When a toy boar opens its mouth, a link passes the movement from the lower jaw to a crank that rocks the tusks.
- It joins two parallel round pins, each 2.4 mm in diameter, 13 mm apart.
- Each pin is closed at both ends by walls 2.6 mm apart, so the link can only come on from the side. A child pushes it on by hand, onto both pins from the same direction.
- The jaw swings 31° and the crank 82°; both must turn freely under little more than the jaw's own weight.
- A gear face runs 1.9 mm to one side of the link's middle plane.
- A finger on a tusk can push along the link with 10 N. Pull is only the weight of the jaw.
- 50,000 a year, used indoors and in the sun.

Pins closed at both ends leave one way on: open hooks that snap over them. I mould the link in ABS as a flat piece 2.2 mm thick, which leaves 0.2 mm to each wall and 0.8 mm to the gear. Its whole outline, mouths included, lies in one plane, so a two-plate mould without slides makes it.

The eyes are 2.6 mm, 0.2 over the pins, because the jaw has only its weight to turn them. Each mouth narrows to 2.0 mm and flares outward to guide the pin in. Both open on the same long side, so one push seats them.

The 10 N comes as a push, and the pins then bear on the solid middle of the link, not on the hooks: 10 / (2.4 x 2.2) = 1.9 MPa. The hook walls are 1 mm. Opening by 0.4 mm strains such a short hook hard, so the first mouldings must show that it neither whitens nor cracks.

The model, in CadQuery:

```python
"""Jaw link. Two hooks, open toward the snout, which snap over the jaw's pin and the tusks' crank pin."""

import cadquery as cq

PLAY = 0.2
LINK_PIN_D = 2.4
LINK_LENGTH = 13
LINK_WIDTH = 2.2
HOOK_WALL = 1
SNAP = 0.4


def snap_eye(d, reach):
    """The cutter of a running eye for a round pin, which snaps in from +X through a flared mouth."""
    eye, mouth = (d + PLAY) / 2, (d - SNAP) / 2
    lip = [(0, mouth), (eye, mouth), (eye + HOOK_WALL, eye), (eye + HOOK_WALL + reach, eye)]
    return (
        cq.Workplane("XY")
        .circle(eye)
        .extrude(LINK_WIDTH / 2, both=True)
        .polyline([(u, -v) for u, v in lip] + lip[::-1])
        .close()
        .extrude(LINK_WIDTH / 2, both=True)
    )


eye = snap_eye(LINK_PIN_D, HOOK_WALL).rotate((0, 0, 0), (0, 0, 1), -90)
hook_d = LINK_PIN_D + PLAY + 2 * HOOK_WALL

result = (
    cq.Workplane("XY")
    .center(LINK_LENGTH / 2, 0)
    .slot2D(LINK_LENGTH + hook_d, hook_d)
    .extrude(LINK_WIDTH / 2, both=True)
    .cut(eye)
    .cut(eye.translate((LINK_LENGTH, 0, 0)))
)
```
